- Carries a robot's nodding head and passes the servo's torque to it: 4.5 N m at most. Overloads by hand go to a separate stop.
- Datum: the middle between two upright plates; + is the gear side.
- Bearings: one flanged ball bearing in each plate, 10 mm bore. Their inner rings' outer faces are at +21 and −21 mm.
- Head arm: 29 mm wide and 24 mm thick, with a 10 mm bore, centred at 0. It must not slip on the shaft.
- Gear wheel: 10 mm bore, resting against the ring at +21. Its teeth, 60 mm in pitch diameter with a 20° pressure angle, run from 24.5 to 32.5 mm. Its hub, 20 mm across, runs from 32.5 to 40.5 mm.
- Assembly: the arm is already between the plates, and the shaft can enter only from the + side. End float is taken up with shims at −21, nominally 0.5 mm.
- Sideways load: up to 140 N at the middle.
- 100 a year, no lubrication.

Everything has to be threaded on from one side, so the shaft has one diameter all along: 9.99 mm, ground to slide through both bearings and the arm. Stainless 303 turns well and does not rust indoors without oil.

It is 65 mm long. The gear end is flush with the hub at 40.5 mm. The other end reaches −24.5 mm, which leaves 1.9 mm beyond a standard circlip groove that begins at −21.5 mm, just behind the shim.

Cross pins carry the torque, since a key for the arm would stand proud of the shaft and could not pass the + side bearing. Two 3 mm holes take them, at 0 for the arm and at 36.5 mm, the middle of the hub. At 4.5 N m a pin presses on its hole with 6 × 4,500/(3 × 10²) = 90 MPa, well below the steel's yield.

Bending is small: 140 N over the 37 mm between bearings gives 1.3 N m at the arm. At 4.5 N m the gear's teeth push with 4,500/(30 × cos 20°) = 160 N, 10 mm outside the middle of the + side bearing. That gives 1.6 N m at the bearing and half of it, 0.8 N m, at the arm. Together they make 2.1 N m at most, or about 43 MPa at the arm's pin hole. Both ends have 0.5 mm chamfers.

The part in OpenSCAD (millimetres):

```openscad
// Tilt shaft.

$fn = 96;

eps = 0.01;

THICK = 5;
LEAD_IN = 0.5;
GEAR_W = 8;
SERVO_EAR_T = 2.5;
PINION_LIFT = 12;
TILT_BEARING = [10, 19, 5];
CROSS_PIN_D = 3;
YOKE_W = 30;
TILT_GROOVE = [9.6, 1.1];
CHEEK_X = YOKE_W / 2 + THICK;
BEARING_FLANGE_T = 1;
TILT_GEAR_X = YOKE_W / 2 - SERVO_EAR_T + PINION_LIFT;
TILT_HUB_L = 8;
SHAFT_TAIL = 3;
SHIM_T = 0.5;

BEARING_X = CHEEK_X + BEARING_FLANGE_T;
CIRCLIP_X = -BEARING_X - SHIM_T;
SHAFT_ENDS = [CIRCLIP_X - SHAFT_TAIL, TILT_GEAR_X + GEAR_W + TILT_HUB_L];
WHEEL_PIN_X = TILT_GEAR_X + GEAR_W + TILT_HUB_L / 2;
TILT_SHAFT_D = TILT_BEARING[0] - 0.01;

module chamfered_rod(d, ends, c) {
    r = d / 2;
    rotate_extrude()
        polygon([
            [0, ends[0]],
            [r - c, ends[0]],
            [r, ends[0] + c],
            [r, ends[1] - c],
            [r - c, ends[1]],
            [0, ends[1]]
        ]);
}

module circlip_groove() {
    translate([0, 0, CIRCLIP_X - TILT_GROOVE[1]])
        difference() {
            cylinder(r = TILT_BEARING[0], h = TILT_GROOVE[1]);
            translate([0, 0, -eps])
                cylinder(d = TILT_GROOVE[0], h = TILT_GROOVE[1] + 2 * eps);
        }
}

module shaft() {
    difference() {
        chamfered_rod(TILT_SHAFT_D, SHAFT_ENDS, LEAD_IN);
        circlip_groove();
        for (z = [0, WHEEL_PIN_X])
            translate([0, 0, z])
                rotate([90, 0, 0])
                    cylinder(d = CROSS_PIN_D, h = TILT_SHAFT_D + 2, center = true);
    }
}

shaft();
```
